To change a tool, the operator pushes a 10 mm hexagon key against this driver, which moves inward, enters a camshaft in the stopped spindle and turns it with up to 70 Nm. Released, it must clear the spindle by at least 1.5 mm.

Distances are from the spindle's axis. The spindle's surface is at 19 mm. The camshaft has a 10 mm hexagon socket with its floor at 11.5 and a 12 mm countersunk mouth at 17.7. The driver slides in an 18 mm bore from 20.4 to 40.5, with an 11.3 mm hole in its floor. A spring on that floor, 14.8 mm inside, needs 17 mm of length and returns the driver with 17 N. The outer stop is a 45° cone narrowing from 18.2 to 17 mm, ending at 43.2; the outside face is at 43.5.

Coolant and chips hit the outer end.

The tip's hexagon settles the material. At 9.8 mm across flats, 70 Nm gives 70,000 / (0.188 x 9.8³), about 400 MPa in shear, so I take 42CrMo4 and harden it. The part is turned, the tip milled, the socket broached and the piston ground.

At rest the tip stands at 21 mm, 2 mm clear of the spindle, and it travels 9.5 mm to the socket's floor. A short taper to 9.2 mm at the tip finds the countersunk mouth. The 11.2 mm stem is guided by the hole in the floor, and the 13.5 mm shank above it fits inside the spring.

The piston carries an O-ring with only about 16 % squeeze, since the spring has just 17 N to bring it back. Its outer edge is a 45° cone that meets the stop, a slope from which chips slide off. The key's socket is 6.5 mm deep, with a drilled hollow below it for chips.

CAD program (CadQuery, mm):

```python
"""Actuator."""

from math import cos, radians, tan
import cadquery as cq

FIT = 0.04
WAIST_D = 38
PLATE_TOP = 43.5
PISTON_D = 18
PISTON_BACK = 37.4
PISTON_GLAND = 39
BUTTON_D, HEX, HEX_DEEP = 17, 10, 6.5
NECK_TOP, SHAFT_D, GUIDE_D, POINT_D, POINT_L, TIP_HEX, HEX_L = 31.5, 13.5, 11.3, 9.2, 1.2, 9.8, 7  # the stem, which the hole in the bore's floor guides
ACTUATOR_TIP = WAIST_D / 2 + 2


def gland(d, at, cord, squeeze=0.2):
    """An O-ring groove in a shaft of diameter d, z rising."""
    root, half = d / 2 - (1 - squeeze) * cord, cord * 2 / 3
    return [(d / 2, at - half), (root, at - half), (root, at + half), (d / 2, at + half)]


def on_lip(r):
    """A point at radius r on the outer stop's cone, from which chips slide off."""
    return r, PLATE_TOP - 0.3 + BUTTON_D / 2 - r


PISTON_GROOVE = gland(PISTON_D - FIT, PISTON_GLAND, 1.5, 0.17)
ACTUATOR_OUT = [(0, ACTUATOR_TIP), (POINT_D / 2, ACTUATOR_TIP), (GUIDE_D / 2 - 0.05, ACTUATOR_TIP + POINT_L), (GUIDE_D / 2 - 0.05, NECK_TOP), (SHAFT_D / 2, NECK_TOP + 2),
                (SHAFT_D / 2, PISTON_BACK), ((PISTON_D - FIT) / 2, PISTON_BACK), *PISTON_GROOVE, on_lip((PISTON_D - FIT) / 2), on_lip(BUTTON_D / 2 - 0.05), (BUTTON_D / 2 - 0.05, PLATE_TOP), (0, PLATE_TOP)]


def drilled(d, depth):
    return (
        cq.Workplane("XZ")
        .polyline([(0, 0), (0, -depth - d / 2 * tan(radians(20))), (d / 2, -depth), (d / 2, 0)])
        .close()
        .revolve(360, (0, 0, 0), (0, 1, 0))
    )


def socket(flats, depth):
    """A broached hexagon, with its pilot hole."""
    hexagon = cq.Workplane("XY").polygon(6, flats / cos(radians(30))).extrude(-depth)
    return drilled(flats + 0.1, depth + 0.5).union(hexagon)


actuator = cq.Workplane("XZ").polyline(ACTUATOR_OUT).close().revolve(360, (0, 0, 0), (0, 1, 0))
around_tip = (  # enters the camshaft
    cq.Workplane("XY", origin=(0, 0, ACTUATOR_TIP))
    .circle(SHAFT_D)
    .polygon(6, TIP_HEX / cos(radians(30)))
    .extrude(HEX_L)
)
actuator = actuator.cut(around_tip).cut(socket(HEX, HEX_DEEP).translate((0, 0, PLATE_TOP)))

result = actuator
```
